This is the robot's shin, two per robot, 100,000 a year. It spans 50 mm from ankle to knee and belongs to a 10 mm grid of toy rods.

Heights are from its lower end, in mm. That end stands inside an ankle cube's open top, 17.4 square and 1.5 deep, and takes the cube's 7.9 peg, which reaches 6.3 up. At the top, a pin with a 7.9 peg reaching 4.8 in and an 8.4 flange, half of which (0.45) goes into this rod, joins it to the thigh, a 10 mm square rod. A flat rod splints the outer side with the same kind of pin, at height 35, square to the leg.

Worst load: 30 N up at the foot's edge, 30 to the side of the leg's axis. All joints are pushed and pulled by hand; each peg grips by three ribs, which stand on an 8.08 circle.

The rod needs sockets along its axis and holes across it. Moulded ABS does both: the faces form the cross holes and a side core forms each end.

It is 10 square and 50 long. Three 8.0 cross holes stand at 15, 25 and 35, on the grid, and the splint uses the top one. The end sockets are 8.6 deep, more than either peg needs, with mouths 8.6 across for the pin's flange.

Left solid round the sockets, the ends would sink. Windows open on both faces leave each socket as a tube, 9.9 outside, between side walls 1 mm thick.

Just behind each tube those walls stand alone, two of 1 × 10, so 30 × 30 / 33 = 27 MPa. The cross holes are weaker still. They too leave 1 mm on each side, but their mouths, 8.7 across and 0.8 deep, thin it to 0.65 at the faces. The section modulus falls to 28 mm³, so 30 × 30 / 28 = 32 MPa. ABS stands that for a short push, not for a lasting load.

CAD program (CadQuery, mm):

```python
"""Five-hole cross rod, along X about its middle: its lower end is at x = 25, and its cross holes lie along Z."""

from math import radians, tan
import cadquery as cq

PITCH = 10
HALF = PITCH / 2
HOLE = 8
MOUTH, MOUTH_DEPTH = 8.7, 0.8  # counterbore of a rod's hole, for collars and lips
SOCKET_MOUTH, SOCKET_MOUTH_DEPTH = 8.6, 0.5
DRAFT = 0.5
SLOPE = tan(radians(DRAFT))
FIT_SLOPE, MOUTH_SLOPE = tan(radians(0.75)), tan(radians(4))  # draft of holes and pegs, and of counterbores
ROD_WALL = 1
ROD_WEB = 1.2  # floor between the pockets of the two faces
ROD_POCKET_WIDTH, ROD_POCKET_APEX = 3.2, 1.4
ROD_BLEND = 0.2  # in the corners of the pockets, and on the edges of a rounded rod, which this one isn't
END_TUBE, END_TUBE_LENGTH = 9.9, 8.6
GEAR_BOSS = 10.2
UPPER_FACE = cq.Plane(origin=(0, 0, HALF), xDir=(1, 0, 0), normal=(0, 0, -1))  # looking into the rod


def turned(points):
    """A solid of revolution about Z from (radius, z) corners."""
    return cq.Workplane("XZ").polyline(points).close().revolve(360, (0, 0), (0, 1))


def tapered(diameter, depth):
    """Radius of a hole, or of the peg that fits it, at a depth from the face; both taper by the draft."""
    return diameter / 2 - FIT_SLOPE * (depth - MOUTH_DEPTH)


def socket_side(depth, mouth, mouth_depth):
    return [(0, 0), (mouth / 2, 0), (mouth / 2 - MOUTH_SLOPE * mouth_depth, -mouth_depth), (tapered(HOLE, mouth_depth), -mouth_depth),
            (tapered(HOLE, depth), -depth)]


def socket(depth):
    """The room of a blind socket under a face whose normal is +Z."""
    return turned(socket_side(depth, SOCKET_MOUTH, SOCKET_MOUTH_DEPTH) + [(0, -depth)])


def rod_hole():
    """The room of a through hole along Z, with a counterbore at each end."""
    upper = [(r, z + HALF) for r, z in socket_side(HALF, MOUTH, MOUTH_DEPTH)]
    return turned(upper + [(r, -z) for r, z in reversed(upper[:-1])])


def stations(count):
    return [(k - (count - 1) / 2) * PITCH for k in range(count)]


def rod_pockets():
    """The four three-cornered pockets between two holes that lie along X."""
    base = HALF - ROD_WALL
    corners = [(-ROD_POCKET_WIDTH / 2, base), (0, ROD_POCKET_APEX), (ROD_POCKET_WIDTH / 2, base)]
    plan = cq.Sketch().polygon(corners + corners[:1]).vertices().fillet(ROD_BLEND)
    return (
        cq.Workplane(UPPER_FACE)
        .placeSketch(plan)
        .extrude((PITCH - ROD_WEB) / 2, taper=DRAFT)
        .mirror("XZ", union=True)
        .mirror("XY", union=True)
    )


def straight_rod(cells, holes, pockets):
    """A rod along X with its holes along Z."""
    rod = cq.Workplane("XY").rect(cells * PITCH, PITCH).extrude(HALF, taper=DRAFT).mirror("XY", union=True)
    for x in stations(holes):
        rod = rod.cut(rod_hole().translate((x, 0, 0)))
    for x in stations(pockets):
        rod = rod.cut(rod_pockets().translate((x, 0, 0)))
    return rod


end = 5 * HALF
boss = cq.Workplane("XY", origin=(PITCH, 0, 0)).circle(GEAR_BOSS / 2 + SLOPE * HALF).extrude(HALF, taper=DRAFT)
tube = cq.Workplane("YZ", origin=(end - END_TUBE_LENGTH, 0, 0)).circle(END_TUBE / 2).extrude(END_TUBE_LENGTH)
window = (  # open on both faces, round the tube of the end socket
    cq.Workplane(UPPER_FACE)
    .center((PITCH + end - ROD_WALL) / 2 + 1, 0)
    .rect(end - ROD_WALL - PITCH - 2, PITCH - 2 * ROD_WALL)
    .extrude(HALF, taper=DRAFT)
    .cut(boss)
    .mirror("XY", union=True)
    .cut(tube)
)

rod = straight_rod(5, 3, 2)
for angle in (0, 180):
    rod = rod.cut(window.rotate((0, 0, 0), (0, 0, 1), angle))
for way in (1, -1):
    rod = rod.cut(socket(END_TUBE_LENGTH).rotate((0, 0, 0), (0, 1, 0), way * 90).translate((way * end, 0, 0)))

result = rod
```
